The carriage slides a pulp nozzle sideways along two 8 mm rods, between end blocks 266 mm apart, with at least 200 mm of travel. From the nozzle's axis and the rods' height, the rods run along y at x 24 and 41; the nozzle has a 10 mm shank that widens to 16 mm over the 3 mm below its seat at z -5, and a 16 mm hose rises from it. At x 63 a follower arm plugs in with a tenon 8 mm long, 10 mm wide and 6 mm high, centred at y 10, z -7, and pushes sideways with 3 N up to 100 mm behind the nozzle. For some work the carriage must be locked to a rod with a hexagon key. It gets wet; 20 a year.

The follower pushes far behind the nozzle and tries to twist the carriage. A 45 mm long ball bushing on the front rod takes this: 3 N x 76 mm / 45 mm = 5 N at its ends.

The rear rod gets a 24 mm bushing only. That leaves the rod bare beside it for an M3 x 12 lock screw, reached from above. Both bushings are bonded in 15.4 mm bores, so they can line up on the rods while the adhesive cures.

At 46 mm long, the carriage has 220 mm of travel. I print it in PETG with the bores upright, which keeps them round.

A pocket open to the front gives the hose room. The nozzle drops into a 10.2 mm hole with a conical seat, and a set screw from the front holds it, so it lifts out for washing. The follower's mortise has 0.2 mm for adhesive.

CAD program (build123d, mm):

```python
"""Carriage. The nozzle is the z axis, and z = 0 is the height of the bridge rods."""

from build123d import *

SLIP = 0.2
GLUE = 0.2
INSERT_D = 4
INSERT_L = 4
INSERT_TOP = 5
ROD_D = 8
BRIDGE_Z = 214
BRIDGE_ROD_X = (24, 41)
BUSHING_D, BUSHING_L, LONG_BUSHING_L = 15, 24, 45  # LM8UU and LM8LUU
NOZZLE_Y, CARRIAGE_LENGTH, CARRIAGE_BOTTOM, CARRIAGE_FLOOR, CARRIAGE_REAR = 56, 46, -13, -5, 63
NOZZLE_SHANK = 10
NOZZLE_SCREW = -9.5
LOCK_Y = 12
LOCK_SCREW = 12
HOSE_D = 16
FOLLOWER_Z = 207
FOLLOWER_TENON = (8, 10, 6)
WIRE_Y = 66
X, Y, Z = Vector(1, 0, 0), Vector(0, 1, 0), Vector(0, 0, 1)
ON_BASE = (Align.CENTER, Align.CENTER, Align.MIN)
HANGING = (Align.CENTER, Align.CENTER, Align.MAX)
CUT = Mode.SUBTRACT


def place(point, axis=Z, across=None):
    """A place whose own z runs along axis and whose own x runs along across."""
    return Location(Plane(origin=point, z_dir=axis, x_dir=across or (Y if abs(Vector(axis).X) > 0.9 else X)))


def insert_seat(tip, way, top=INSERT_TOP):
    """The hole for a heat-set M3 insert and its set screw, whose tip bears at tip and whose head lies toward way."""
    with BuildPart(mode=Mode.PRIVATE) as seat:
        with BuildSketch(Plane(origin=tip, z_dir=way).offset(top - INSERT_L)):
            Circle(INSERT_D / 2)
        extrude(amount=3 * INSERT_L)
        with BuildSketch(Plane(origin=tip, z_dir=way).offset(-1)):
            Circle(1.6)
        extrude(amount=top)
    return seat.part


with BuildPart() as carriage:
    with BuildSketch(Plane.XZ):
        with BuildLine():
            Polyline((CARRIAGE_REAR, 2), (CARRIAGE_REAR, CARRIAGE_BOTTOM), (-11, CARRIAGE_BOTTOM), (-14, CARRIAGE_BOTTOM + 3), (-14, CARRIAGE_FLOOR), (4, 10),
                     (14, 10), (14, 17), (15, 18), (49, 18), (50, 17), (50, 10))
            RadiusArc((50, 10), (CARRIAGE_REAR, 2), 16)
        make_face()
    extrude(amount=CARRIAGE_LENGTH / 2, both=True)
    with BuildSketch(Plane.XY.offset(CARRIAGE_FLOOR)):  # pocket for the hose
        with Locations((-8, 0)):
            RectangleRounded(40, CARRIAGE_LENGTH - 8, 8)
    extrude(amount=30, mode=CUT)
    Cylinder((NOZZLE_SHANK + SLIP) / 2, 40, mode=CUT)
    add(insert_seat((-NOZZLE_SHANK / 2, 0, NOZZLE_SCREW), -X), mode=CUT)
    with Locations((0, 0, CARRIAGE_FLOOR)):
        Cone(NOZZLE_SHANK / 2, HOSE_D / 2, 3, align=HANGING, mode=CUT)
    for x, length in zip(BRIDGE_ROD_X, (LONG_BUSHING_L, BUSHING_L)):  # the short bushing leaves the rear rod bare for the lock screw
        with Locations(place((x, -CARRIAGE_LENGTH / 2, 0), Y)):
            Cylinder((BUSHING_D + 2 * GLUE) / 2, length, align=ON_BASE, mode=CUT)
            Cylinder(BUSHING_D / 2 - 1, CARRIAGE_LENGTH, align=ON_BASE, mode=CUT)  # the bushing stops on this shoulder
            add(Solid.make_cone(BUSHING_D / 2 + GLUE + 0.3, BUSHING_D / 2, 0.5), mode=CUT)
    add(insert_seat((BRIDGE_ROD_X[1], LOCK_Y, ROD_D / 2), Z, LOCK_SCREW), mode=CUT)
    with Locations((CARRIAGE_REAR, WIRE_Y - NOZZLE_Y, FOLLOWER_Z - BRIDGE_Z)):
        Box(*[size + GLUE for size in FOLLOWER_TENON], align=(Align.MAX, Align.CENTER, Align.CENTER), mode=CUT)

result = carriage.part
```
